- Carries a 65 kg transformer in the rear right corner of a cabinet frame.
- Datum: the frame's outer corner, seen from above; distances run left and forward.
- Support: two rails with level tops, each 40 wide, one along the back and one along the right side. Their 3 mm walls can be tapped. A 60 x 60 post fills the corner, with weld seams around it.
- Transformer feet: four M10 screws from above, 320 x 150 apart, centred 217 left and 160 forward.
- Terminal strip: two M4 screws, both 393 left, at 122 and 198 forward.
- Covers close on the frame's outer faces; stay 5 mm inside them. The rear cover has a stiffener that reaches 9.5 mm inside, from 9 mm above the rail tops upward.
- Left and front edges hang free: up to 450 left and 320 forward.
- Dry air. 30 a year.

Only two neighbouring edges are supported, so the shelf partly works as a cantilever. I check it as if the back rail alone held it. Each foot brings 160 N, two of them 195 mm from the rail and two 45 mm: 76,800 N·mm. A 6 mm plate, 339 mm wide beside the post, sees 76,800 / 2,034 = 38 MPa and sags about 0.6 mm. No folded edge or leg is needed.

Six millimetres also gives an M10 thread four turns, so the transformer is screwed down from above, without nuts.

The plate is 399 x 272 mm and stops 8 mm inside the frame's outer faces. It laps both rails by 32 mm. The rear cover's stiffener passes 3 mm above the plate's back edge. A notch stays 8 mm off the post, which leaves room for its welds. Four 6.6 mm holes, two over each rail, take M6 screws.

It is laser-cut from S235, tapped for M10 and M4, and zinc-plated.

CAD program (build123d, mm):

```python
"""Filament shelf.

The finished plate has x = 0, y = 0 at its front left corner and z = 0 on its top face; x runs right and y back.
The frame's outer corner, from which the brief measures, lies at x = 407, y = 280.
"""

from build123d import *

RIGHT = (1, 0, 0)
BACK = (0, 1, 0)
UP = (0, 0, 1)
DOWN = (0, 0, -1)
BOTH = (-1, 1)


def at(x, y, z, out=UP, along=None):
    """A place whose own z points out; on a wall its own y points up."""
    return Location(Plane((x, y, z), along or (RIGHT if out in (UP, DOWN) else Vector(UP).cross(Vector(out))), out))


def on(places, *offsets):
    """Each offset (a point or a place), taken from each of the places."""
    return [p * (o if isinstance(o, Location) else Pos(*o)) for p in places for o in offsets]


def own(places, spots):
    """The spots in the coordinates of a piece that stands at the first of the places."""
    return [places[0].inverse() * spot for spot in spots]


def corners(wide, high, z=0):
    return [(i * wide / 2, j * high / 2, z) for i in BOTH for j in BOTH]


CLEAR = {2.5: 2.9, 3: 3.4, 4: 4.5, 5: 5.5, 6: 6.6, 8: 9, 10: 11, 12: 13.5, 16: 17.5}  # ISO 273, medium
OSC_L = 1150
DEPTH = 1250
FRAME_Z0 = 40
MID_Z = 922
PARTITION_T = 2
POST = 60
BASE_TUBE = (POST, 140, 4)
MID_TUBE = (40, 80, 3)
RIGHT_X = PARTITION_T + OSC_L
BASE_TOP = FRAME_Z0 + BASE_TUBE[1]
MID_TOP = MID_Z + MID_TUBE[1] / 2
THIN_IN = MID_TUBE[0] / 2
CHOKE_X, CHOKE_Y = -330, 290
SUPPLY_FLOOR_T = 4
SUPPLY_DECK = BASE_TOP + SUPPLY_FLOOR_T
INSULATOR_H = 130
EI_ANGLE_T = 4
EI_FEET = (320, 150)
SHELF_T, SHELF_X0, SHELF_Y0 = 6, 745, 970
CHOKE = [at(CHOKE_X, CHOKE_Y, SUPPLY_DECK + INSULATOR_H)]
FILAMENT = [at(935, 1090, MID_TOP + SHELF_T)]
EI_CORES = CHOKE + FILAMENT
EI_FOOT_BOLTS = on(EI_CORES, *corners(*EI_FEET, EI_ANGLE_T))
SHELF = [at(SHELF_X0, SHELF_Y0, MID_TOP + SHELF_T)]
SHELF_SCREWS = [at(x, DEPTH - THIN_IN, MID_TOP + SHELF_T) for x in (770, 1060)] + [at(RIGHT_X - THIN_IN, y, MID_TOP + SHELF_T) for y in (990, 1160)]
FILAMENT_TERMINALS = [at(SHELF_X0 + 14, FILAMENT[0].position.Y, MID_TOP + SHELF_T, UP, BACK)]
TERMINAL_STRIP_GAUGE = 76
TERMINAL_STRIP_SCREWS = on(FILAMENT_TERMINALS, *[(s * TERMINAL_STRIP_GAUGE / 2, 0, 5) for s in BOTH])
STANDING, CUT = (Align.CENTER, Align.CENTER, Align.MIN), Mode.SUBTRACT


def rod(d, z0, z1, mode=Mode.ADD):
    with Locations((0, 0, z0)):
        Cylinder(d / 2, z1 - z0, align=STANDING, mode=mode)


def drill(spots, d, depth):
    """Holes that start at the spots and run along their -z."""
    if spots:
        with Locations(*spots):
            rod(d, -depth, 0, CUT)


def pierce(spots, d, z0, z1):
    """Holes along z under the spots, whichever way these face."""
    with Locations(*[(s.position.X, s.position.Y) if isinstance(s, Location) else s[:2] for s in spots]):
        rod(d, z0, z1, CUT)


def plate(wide, high, t, corner=3, centre=(0, 0), top=0, mode=Mode.ADD):
    with BuildSketch(Plane.XY.offset(top)) as outline:
        with Locations(centre):
            RectangleRounded(wide, high, corner)
    extrude(outline.sketch, -t, mode=mode)


wide, deep = RIGHT_X - 8 - SHELF_X0, DEPTH - 8 - SHELF_Y0
with BuildPart() as shelf:
    plate(wide, deep, SHELF_T, 10, (wide / 2, deep / 2))
    plate(2 * POST, 2 * POST, SHELF_T, 4, (wide, deep), mode=CUT)  # round the post
    drill(own(SHELF, SHELF_SCREWS), CLEAR[6], SHELF_T)
    pierce(own(SHELF, EI_FOOT_BOLTS[4:]), 10, -SHELF_T, 0)
    pierce(own(SHELF, TERMINAL_STRIP_SCREWS), 4, -SHELF_T, 0)

result = shelf.part
```
